This upright joins the head, foot and lifting link of a robot's moving vertical frame, and carries hoses down its outside. Heights are from the foot of the fixed slide; y is rearward from the guide rods.

- The frame runs from height -31 to 297.
- Head and foot plates: 11 mm thick, with M4 threads at y -4 and 15, heights -25.5 and 291.5.
- Lifting link: M3 threads at y 18, heights 108 and 118. The ball screw pushes it at y 37.
- Three hose clips, each 28 mm wide and 10 mm high, lie flat on the outside at y 5.5, heights -25.5, 188 and 291.5. Each has one M3 screw.
- Fixed housing cheeks begin at y 25, in the bar's path.
- Loads: half of a 280 N lifting thrust, and a 20 N tool 49 mm ahead of the rods.
- Required: 25 a year.

The tool hangs ahead of the rods and tries to bend the frame forward, so the bar's depth matters more than its thickness. At 6 x 35 mm its second moment is 6 x 35³/12 = 21,400 mm⁴, against about 490 for a 10 mm rod. Lifting thrust puts 140 N on each bar, or 0.7 MPa over its 210 mm². The ball screw pushes 31.5 mm behind the bar's middle, so bending adds up to 140 x 31.5 x 17.5/21,400 = 3.6 MPa. The sum, 4.3 MPa, is little for 6061-T6, which yields at about 275 MPa.

The bar spans y -12 to 23, which keeps it 2 mm ahead of the fixed cheeks. It is 328 mm long, the full height of the frame.

The four M4 holes to head and foot are countersunk, because two of the hose clips lie right over them. The clips' M3 threads go through the full 6 mm. Plain 3.4 mm holes serve the lifting link.

Flat 6061-T6 plate cut by laser gives the outline. Holes are then drilled, tapped and countersunk.

The model, in CadQuery:

```python
"""Right side bar."""

import cadquery as cq


def pair(half, middle=0):
    return (middle - half, middle + half)


def grid(ys, zs):
    """All (y, z) points whose coordinates are these numbers."""
    return [(y, z) for y in ys for z in zs]


CLEARANCE = {3: 3.4, 4: 4.5, 5: 5.5, 6: 6.6}
YOKE_Z = 103
YOKE_H = 20
YOKE_SCREWS = grid((18,), pair(5, YOKE_H / 2))
FRAME_Y = (-12, 23)
FRAME_Z = (-31, 297)
FRAME_PLATE_T = 11
BAR_T = 6
BAR_SCREW_Y, BAR_SCREW_Z = (-4, 15), (FRAME_Z[0] + FRAME_PLATE_T / 2, FRAME_Z[1] - FRAME_PLATE_T / 2)
CLIP_Y = 5.5
CLIP_Z = (BAR_SCREW_Z[0], 188, BAR_SCREW_Z[1])

BAR_SCREWS = grid(BAR_SCREW_Y, BAR_SCREW_Z)
BAR_YOKE_SCREWS = [(y, YOKE_Z + z) for y, z in YOKE_SCREWS]

threads = grid((CLIP_Y,), CLIP_Z)
m = 3

bar = (
    cq.Workplane("XY", origin=(0, FRAME_Y[0], FRAME_Z[0]))
    .box(BAR_T, FRAME_Y[1] - FRAME_Y[0], FRAME_Z[1] - FRAME_Z[0], centered=False)
    .copyWorkplane(cq.Workplane("YZ", origin=(BAR_T, 0, 0)))
    # For ISO 10642 heads.
    .pushPoints(BAR_SCREWS)
    .cskHole(CLEARANCE[4], 2.24 * 4, 90)
    .pushPoints(BAR_YOKE_SCREWS)
    .hole(CLEARANCE[3])
    .pushPoints(threads)
    .hole(m)
)

result = bar
```
